A snap-in rocker switch, made for a 2 mm panel with a 19.4 x 13 mm cut-out, has to sit in a rover's 5 mm side wall, which is too thick for its snap wedges; this part holds it from the wall's inner face. From the switch's centre, the wall has a window of 23 x 17 mm and two M3 screws 16.5 mm to either side, and the space inside is free for 14 mm up, 21 mm down and 24 mm along the wall each way. A finger pushes inward with up to 10 N, indoors, and one piece is made a year.

The switch decides the thickness: 2 mm, so that its wedges catch behind the panel. I cut the plate from 2 mm acrylic by laser, with the 19.4 x 13 mm opening in the middle. Thinning the wall itself would need milling, for a single pocket.

Because the plate lies behind the wall, the switch's rim sits inside the window and is sheltered from knocks.

The size is 42 x 23 mm. It overlaps the window by 3 mm above and below, and leaves 2.7 mm of plate beyond each 3.6 mm screw hole. A push of 10 N pulls the plate away from the wall, so it bends between its screws: 10 x 33 / 4 = 83 N mm. Beside the opening only 23 - 13 = 10 mm of width carries that, which gives about 12 MPa. Acrylic bears this for a short push.

CAD program (FreeCAD, mm):

```python
"""Switch plate. The wall is too thick for the switch's snap wedges."""

import FreeCAD as App
import Part
from FreeCAD import Vector

M3_CUT = 3.6  # the smallest hole that the laser cuts in these plates
SWITCH_CUT = (19.4, 13)  # its cut-out in a 2 mm panel
SWITCH_PLATE = (42, 23, 2)
SWITCH_SCREWS = 33

length, width, thickness = SWITCH_PLATE
plate = Part.makeBox(length, width, thickness, Vector(-length / 2, -width / 2, 0))
corners = [
    e
    for e in plate.Edges
    if abs(e.Vertexes[0].Z - e.Vertexes[-1].Z) > thickness / 2
]
plate = plate.makeFillet(2, corners)

cuts = [
    Part.makeBox(
        SWITCH_CUT[0],
        SWITCH_CUT[1],
        thickness + 2,
        Vector(-SWITCH_CUT[0] / 2, -SWITCH_CUT[1] / 2, -1),
    )
]
for x in (-SWITCH_SCREWS / 2, SWITCH_SCREWS / 2):
    cuts.append(Part.makeCylinder(M3_CUT / 2, thickness + 2, Vector(x, 0, -1)))
plate = plate.cut(cuts)

result = plate
Part.show(result)
```
